Housing of an R134a valve (3.5 MPa, 125 °C) that screws into a car's service port. A spring-loaded stem slides in it. Measure z outward from the housing's inner end.

- Port: M10 x 0.75 thread, minor diameter 9.19 mm; a taper stops the housing at z = 2.1; an 8.4 mm bore lies below.
- O-ring, 6.3 x 1.1 mm, seals in that bore.
- Stem, shut: 1.78 mm seal ring, centred at z = −0.1 on a 4.88 mm circle, squeezed about 10%; 5.4 mm collar from z = 0.7 to 1.4; 90° cone; 1.75 mm shank.
- The stem can close 0.2 mm further, then lands on metal with 100 N.
- It lifts 2 mm inward for 12 mm² of passage.
- Spring, 2.95 mm outside, stands at z = 11.1.
- Tool drive at the outer end: 3.0 mm across flats, 3.9 mm long, 1 N m.
- Yearly: 500,000.

Seat, guide and thread must run true to each other, so I turn them in one chucking from free-cutting brass bar.

The groove's 6.6 mm floor leaves 0.9 mm in the port's bore, which squeezes the 1.1 mm O-ring by 18%. An 8.85 mm land behind it passes the port's thread and rests on the taper.

Inside, a 90° seat, 6.7 mm at its mouth, presses 0.18 mm into the seal ring. Its edges are rounded by 0.3 mm. A 5.5 mm throat gives the collar 0.05 mm a side. A second 90° cone, down to the 5 mm bore, is the metal stop, 0.2 mm beyond the shut position.

The flats are milled 3 mm apart. As the bore is wider than that, they open two windows for the flow and leave two legs and a crossbar. The bore ends in a flat floor, so the 1.8 mm guide hole keeps the crossbar's full 1.2 mm.

The part in FreeCAD (millimetres):

```python
"""Body."""

import FreeCAD as App
import Part
from FreeCAD import Vector

NOSE_D, NOSE_L = 7.7, 0.8
GROOVE_D = 6.6  # floor of the O-ring's groove
GROOVE_W = 1.3
LAND_D, LAND_L = 8.85, 1.8
THREAD_D = 10
THREAD_L = 3.3
THREAD_CHAMFER = 0.7
BRIDGE_D = 7.5  # over the bridge's round ends
BRIDGE_AF, BRIDGE_L, BRIDGE_CHAMFER = 3, 3.9, 0.5
EDGE = 0.1
SEAT_D, SEAT_R = 6.7, 0.3  # mouth of the 90 degree seat, and the radius at both its edges
THROAT_D, THROAT_L = 5.5, 1.55  # pilots the poppet's collar, and ends in its 90 degree metal stop
BORE_D, FLOOR_D = 5, 3  # the bore tapers to a flat floor, which leaves the guide the whole crossbar
BORE_L, CROSSBAR_L = 9.3, 1.2
GUIDE_D = 1.8
LAND_Z = NOSE_L + GROOVE_W
THREAD_Z = LAND_Z + LAND_L
CREST_Z = THREAD_Z + (THREAD_D - LAND_D) / 2
BRIDGE_Z = THREAD_Z + THREAD_L
BODY_L = BRIDGE_Z + BRIDGE_L
SEAT_L = (SEAT_D - THROAT_D) / 2
BORE_Z = THROAT_L + (THROAT_D - BORE_D) / 2
FLOOR_Z = BODY_L - CROSSBAR_L


def corners(part, *points):
    """The part's round edges at the given (radius, z)."""
    return [
        e for e in part.Edges
        if isinstance(e.Curve, Part.Circle)
        and any(abs(e.Curve.Radius - r) < 1e-4 and abs(e.Curve.Center.z - z) < 1e-4 for r, z in points)
    ]


profile = [
    (NOSE_D / 2, 0), (NOSE_D / 2, NOSE_L),
    (GROOVE_D / 2, NOSE_L), (GROOVE_D / 2, LAND_Z),
    (LAND_D / 2, LAND_Z), (LAND_D / 2, THREAD_Z),
    (THREAD_D / 2, CREST_Z), (THREAD_D / 2, BRIDGE_Z),
    (BRIDGE_D / 2, BRIDGE_Z), (BRIDGE_D / 2, BODY_L), (0, BODY_L),
    # Seat, throat, metal stop and bore
    (0, FLOOR_Z), (FLOOR_D / 2, FLOOR_Z), (BORE_D / 2, BORE_L),
    (BORE_D / 2, BORE_Z), (THROAT_D / 2, THROAT_L), (THROAT_D / 2, SEAT_L), (SEAT_D / 2, 0),
]
wire = Part.makePolygon([Vector(r, 0, z) for r, z in profile + profile[:1]])
body = Part.Face(wire).revolve(Vector(0, 0, 0), Vector(0, 0, 1), 360)
body = body.makeFillet(SEAT_R, corners(body, (SEAT_D / 2, 0), (THROAT_D / 2, SEAT_L)))
body = body.makeChamfer(THREAD_CHAMFER, corners(body, (THREAD_D / 2, BRIDGE_Z)))
body = body.makeChamfer(BRIDGE_CHAMFER, corners(body, (BRIDGE_D / 2, BODY_L)))
body = body.makeChamfer(EDGE, corners(body, (NOSE_D / 2, 0), (LAND_D / 2, LAND_Z)))

# Guide for the stem
body = body.cut(Part.makeCylinder(GUIDE_D / 2, BODY_L))

# Flats for the core tool; they break into the bore and open the two windows
flats = [
    Part.makeBox(THREAD_D, THREAD_D, BRIDGE_L, Vector(x, -THREAD_D / 2, BRIDGE_Z))
    for x in (-BRIDGE_AF / 2 - THREAD_D, BRIDGE_AF / 2)
]

result = body.cut(flats)
Part.show(result)
```
